A palletizing robot's slew is stopped by a lever that swings flat on top of its cast base. The casting is rough there, so the lever needs a piece to slide on.

Datum: the lever's pivot, with y toward the slew axis. Three studs of 30 mm pass through the piece into bored sockets in the base, at (0, 0) and (±96.7, 54.4). The base has two M10 threads at (±125, 100). A 10 mm dowel must stand upright and firm at (50, -4); a gauge reads the slew's zero from it.

The lever sweeps out to x = ±87. The sockets take the blow of a stop, and the lever only presses down. The cast top is flat from 27 mm in front of the pivot, where it is 155 mm wide, and widens evenly to 370 mm at y = 56. A round wall starts at y = 137. Dusty hall; 200 a year.

The piece needs a flat top, accurate holes and little strength, so I cut it by laser from 8 mm S355 plate. Eight millimetres also gives the zero dowel enough length to be pressed in and stand square.

It measures 300 × 150 mm, from y = -26 to y = 124. The front corners are cut off at a slant, because the casting narrows there.

A laser-cut edge is too rough to locate anything. The three 30 mm stud holes and the 10 mm dowel hole are therefore reamed after cutting. The two screw holes stay as cut, at 11 mm for M10, since the studs already fix the position. At x = ±125 their 16 mm heads start at 117, well outside the lever's sweep.

Tumbling takes off the burrs that would score the lever, and the plate is then blackened.

CAD program (build123d, mm):

```python
"""Stop plate."""

import math
from functools import cache
from typing import NamedTuple
from build123d import *

BASE_TURN = 4
PITCH = {4: 0.7, 5: 0.8, 6: 1, 8: 1.25, 10: 1.5, 12: 1.75, 16: 2, 20: 2.5}
TAP_DRILL = {4: 3.3, 5: 4.2, 6: 5, 8: 6.8, 10: 8.5, 12: 10.2, 16: 14, 20: 17.5}
CLEARANCE = {4: 4.5, 5: 5.5, 6: 6.6, 8: 9, 10: 11, 12: 13.5, 16: 17.5, 20: 22}
COUNTERBORE = {6: 11, 8: 14, 10: 17.5, 12: 20, 16: 27}
UP = (0, 0, 1)
DOWN = (0, 0, -1)
BLOCK_TOP = 165
STOP_PIVOT, STOP_LEVER, STOP_PLATE, STOP_SWING = (0, -404), 100, 8, 35
LEVER_HALF = 30
STOP_PIN = 18
STOP_SPIGOT = 15
POINTER_AT = (50, -4)


def place(x, y, z, up=UP, across=None):
    """A frame with its z along up."""
    return Location(Plane((x, y, z), across or ((0, 1, 0) if abs(up[0]) > 0.9 else (1, 0, 0)), up))


def spot(frame, x=0, y=0, z=0):
    return tuple(round(v, 4) + 0 for v in (frame * Pos(x, y, z)).position)


def way(frame, x=0, y=0, z=1):
    return tuple(round(v, 7) + 0 for v in (frame * Pos(x, y, z)).position - frame.position)


AT_BASE = Rot(0, 0, BASE_TURN)
FLIP = Rot(180, 0, 0)
AT_STOP = AT_BASE * Pos(*STOP_PIVOT, BLOCK_TOP)
STOP_PINS = [AT_STOP * Rot(0, 0, side * STOP_SWING) * Pos(-side * (LEVER_HALF + STOP_PIN), STOP_LEVER, STOP_PLATE) for side in (1, -1)]


class Hole(NamedTuple):
    at: tuple
    along: tuple
    d: float
    depth: float
    tap: float = 0
    tap_depth: float = 0
    pitch: float = 0
    reamed: bool = False
    counterbore: tuple = ()  # across, deep
    countersink: float = 0  # across, 90 degrees


class Screws(NamedTuple):
    """Screws of one size: a pattern of head faces, repeated in each of the frames. Socket heads are 12.9; all go in with threadlocker."""
    name: str
    d: int
    length: int
    grip: float
    frames: list
    pattern: list
    sunk: float = 0
    kind: str = "ISO4762"
    pitch: float = 0  # if it is fine

    def places(self, *which):
        return [self.frames[k] * p for k in which or range(len(self.frames)) for p in self.pattern]

    def names(self, *which):
        n = len(self.pattern)
        return [f"{self.name}-{k * n + i + 1}" for k in which or range(len(self.frames)) for i in range(n)]

    def seen_from(self, piece, which):
        return self.pattern if piece is None else [piece.inverse() * p for p in self.places(*which)]

    def clear(self, piece=None, *which, above=0, depth=None):
        """The holes that they pass through, in the frame of that piece."""
        bore = (COUNTERBORE[self.d], self.sunk) if self.sunk else ()
        cone = 2.25 * self.d + 2 * above if self.kind == "ISO10642" else 0
        return [Hole(spot(p, z=self.sunk + above), way(p, z=-1), CLEARANCE[self.d], depth or self.grip + self.sunk + above + 1, counterbore=bore, countersink=cone) for p in self.seen_from(piece, which)]

    def tapped(self, piece=None, *which, through=0):
        """The holes that they screw into; through: the thickness of a wall that is tapped right through."""
        pitch, core = (self.pitch, self.d - self.pitch) if self.pitch else (PITCH[self.d], TAP_DRILL[self.d])
        thread = math.ceil(max(self.length - self.grip, through) + 2.2 * pitch)
        return [Hole(spot(p, z=-self.grip), way(p, z=-1), core, thread + math.ceil(2 * pitch), self.d, thread, self.pitch) for p in self.seen_from(piece, which)]


def reamed(frame, piece, d, depth, z=0):
    """A reamed hole, here for a stud, that goes down the frame's z."""
    local = piece.inverse() * frame
    return Hole(spot(local, z=z), way(local, z=-1), d, depth, reamed=True)


STOP_PLATE_SCREWS = Screws("Stop plate screw", 10, 25, STOP_PLATE, [AT_STOP], [Pos(x, 100, STOP_PLATE) for x in (-125, 125)])
DOWEL = 10


def outline(points):
    """A closed outline in XY; a third number rounds that corner."""
    corners = [Vector(p[0], p[1]) for p in points]
    runs = []
    for k, (p, here) in enumerate(zip(points, corners)):
        if len(p) < 3 or not p[2]:
            runs.append([here])
            continue
        u, v = (corners[k - 1] - here).normalized(), (corners[(k + 1) % len(points)] - here).normalized()
        half = math.radians(u.get_angle(v)) / 2
        back = p[2] / math.tan(half)
        runs.append([here + u * back, here + (u + v).normalized() * (p[2] / math.sin(half) - p[2]), here + v * back])
    edges = []
    for run, after in zip(runs, runs[1:] + runs[:1]):
        if len(run) == 3:
            edges.append(Edge.make_three_point_arc(*run))
        if (after[0] - run[-1]).length > 1e-6:
            edges.append(Edge.make_line(run[-1], after[0]))
    face = Face(Wire(edges))
    return face if face.normal_at().Z > 0 else Face(Wire([e.reversed() for e in edges[::-1]]))


def disc(r, at=(0, 0)):
    return Face(Wire.make_circle(r, Plane((*at, 0))))


def symmetric(points):
    """An outline from its right half, mirrored about y."""
    return outline(points + [(-p[0], *p[1:]) for p in points[::-1]])


def half_section(points):
    return Plane.XZ.location * outline(points)


def spun(points):
    return Solid.revolve(half_section(points), 360, Axis.Z)


@cache
def hole_shape(d, depth, tap, tap_depth, is_reamed, counterbore, countersink):
    if is_reamed:
        side = [(d / 2 + 0.3, 0), (d / 2, -0.3), (d / 2, -depth), (d / 2 - 0.1, -depth), (0, -depth - 0.3 * (d - 0.2))]
    elif countersink:
        side = [(countersink / 2, 0), (d / 2, (d - countersink) / 2), (d / 2, -depth), (0, -depth - 0.3 * d)]
    else:
        wide, deep = (tap, tap_depth) if tap else counterbore or (0, 0)
        side = ([(wide / 2, 0), (wide / 2, -deep), (d / 2, -deep)] if wide else [(d / 2, 0)]) + [(d / 2, -depth), (0, -depth - 0.3 * d)]
    return spun([(0, 0.1), (tap / 2, 0.1), *side[1:]] if tap else [(0, 0), *side])


def drill(holes):
    """Drills, counterbores, taps and reams the active part."""
    add([place(*h.at, h.along) * FLIP * hole_shape(h.d, h.depth, h.tap, h.tap_depth, h.reamed, h.counterbore, h.countersink) for h in holes], mode=Mode.SUBTRACT)


class Sheet(NamedTuple):
    thick: float
    blank: Face
    cutouts: list = ()
    holes: list = ()  # drilled, tapped or reamed after cutting


def screw_holes(screws, piece=None):
    return [disc(CLEARANCE[screws.d] / 2, spot(p)[:2]) for p in screws.seen_from(piece, ())]


STOP_PLATE_SHEET = Sheet(STOP_PLATE, symmetric([(78, -26, 8), (150, 30, 10), (150, 124, 10)]), screw_holes(STOP_PLATE_SCREWS),
                         [Hole((*POINTER_AT, STOP_PLATE), DOWN, DOWEL, STOP_PLATE + 2, reamed=True), *(reamed(f, AT_STOP, 2 * STOP_SPIGOT, STOP_PLATE + 2) for f in (AT_STOP * Pos(0, 0, STOP_PLATE), *STOP_PINS))])
piece = STOP_PLATE_SHEET

with BuildPart() as part:
    with BuildSketch():
        add(piece.blank)
        for cutout in piece.cutouts:
            add(cutout, mode=Mode.SUBTRACT)
    extrude(amount=piece.thick)
    if piece.holes:
        drill(piece.holes)

result = part.part
```
